- Centres a swinging delimbing knife on its shaft, at one end of the knife's tube.
- Tube: 90 mm outside, 12 mm wall, so 66 mm bore; it ends 119.5 mm from the knife's middle.
- Shaft: 39.92 mm, ground. It is pinned to the tube at the middle and turns with the knife, so nothing slides here.
- A shim ring, 40 × 50 mm, runs against the boss's outer face, 123.5 mm from the knife's middle.
- Radial load: up to 40 kN, from the knife's cylinder and blade.
- The tube is welded to levers and a blade rib, and distorts slightly.
- The shaft must slide out for service.
- 24 a year; outdoors, wet and dirty.

Since shaft and knife turn together, the boss needs no bush: a plain steel ring will do. I turn it from S355, which welds readily to the tube.

The outside is 65.6 mm, 0.4 mm under the tube's bore, so it slips in before welding. The boss stands 4 mm out of the tube, which leaves room for the weld behind the face that the shim runs on.

At 45 mm long it bears 40,000 / (40 × 45) = 22 MPa, low enough for a pinned shaft that must come out again. The 40 mm bore is finished in line with the one at the other end after all welding, since heat pulls the tube out of true. Turned to 40 mm at once, it would leave nothing to cut, so I turn it to only 38 mm before welding, with 2 mm chamfers, and the model shows it so. It is then bored to 40 mm, not reamed, as a reamer would follow the bent line. That gives the shaft 0.08 mm of play, and leaves 1 mm chamfers to lead it in.

The model, in build123d:

```python
"""Knife boss; z = 0 is its outer face, 123.5 mm from the knife's middle, and +Z points toward that middle."""

import math
from collections import namedtuple
from build123d import *

WELD_GAP = 0.4
Round = namedtuple("Round", "x y r")  # a circle that an outline wraps; a negative r is hollow
Bush = namedtuple("Bush", "bore outer length collar collar_t")
BULKHEAD_T = 25
KNIFE_BUSH = Bush(40, 48, BULKHEAD_T, 62, 4)
KNIFE_TUBE, KNIFE_WALL, KNIFE_BOSS_L = 90, 12, 45
BORE_STOCK = 2  # on the diameter; it is cut after welding, when both ends are bored in line


def polar(r, angle, centre=(0, 0)):
    return (centre[0] + r * math.cos(math.radians(angle)), centre[1] + r * math.sin(math.radians(angle)))


def heading(a, b):
    return math.degrees(math.atan2(b[1] - a[1], b[0] - a[0]))


def outline(*nodes):
    """A face through corners (x, y), rounded corners (x, y, radius) and Round circles; anticlockwise if it has circles."""
    wraps = [n.r if isinstance(n, Round) else 0 for n in nodes]
    ways = [heading(a, b) - math.degrees(math.asin((rb - ra) / math.dist(a[:2], b[:2])))
            for a, b, ra, rb in zip(nodes, nodes[1:] + nodes[:1], wraps, wraps[1:] + wraps[:1])]
    ends = []
    for k, node in enumerate(nodes):
        into, out = ways[k - 1], ways[k]
        if wraps[k]:
            ends.append((polar(wraps[k], into - 90, node), polar(wraps[k], out - 90, node)))
        else:
            back = node[2] * abs(math.tan(math.radians(out - into) / 2)) if len(node) > 2 else 0
            ends.append((polar(-back, into, node), polar(back, out, node)))
    edges = []
    for k, (start, end) in enumerate(ends):
        if math.dist(start, end) > 1e-6:
            edges.append(Edge.make_tangent_arc(start, polar(1, ways[k - 1]), end))
        if math.dist(end, following := ends[(k + 1) % len(ends)][0]) > 1e-6:
            edges.append(Edge.make_line(end, following))
    face = Face(Wire(edges))
    return face if face.normal_at().Z > 0 else -face


def turned(*steps):
    """The half section of a round piece about Z, through (diameter, z) and chamfered (diameter, z, chamfer) corners."""
    points, spots = [], [(s[0] / 2, s[1]) for s in steps]
    for k, step in enumerate(steps):
        if len(step) > 2:
            points += [polar(step[2], heading(spots[k], spots[j % len(steps)]), spots[k]) for j in (k - 1, k + 1)]
        else:
            points.append(spots[k])
    return Plane.XZ * outline(*points)


outer, bore = KNIFE_TUBE - 2 * KNIFE_WALL - WELD_GAP, KNIFE_BUSH.bore - BORE_STOCK
with BuildPart() as part:
    # the bore's chamfers are 2 mm, of which boring leaves 1 mm
    revolve(turned((bore, 0, 2), (outer, 0, 1), (outer, KNIFE_BOSS_L, 1), (bore, KNIFE_BOSS_L, 2)))

result = part.part
```
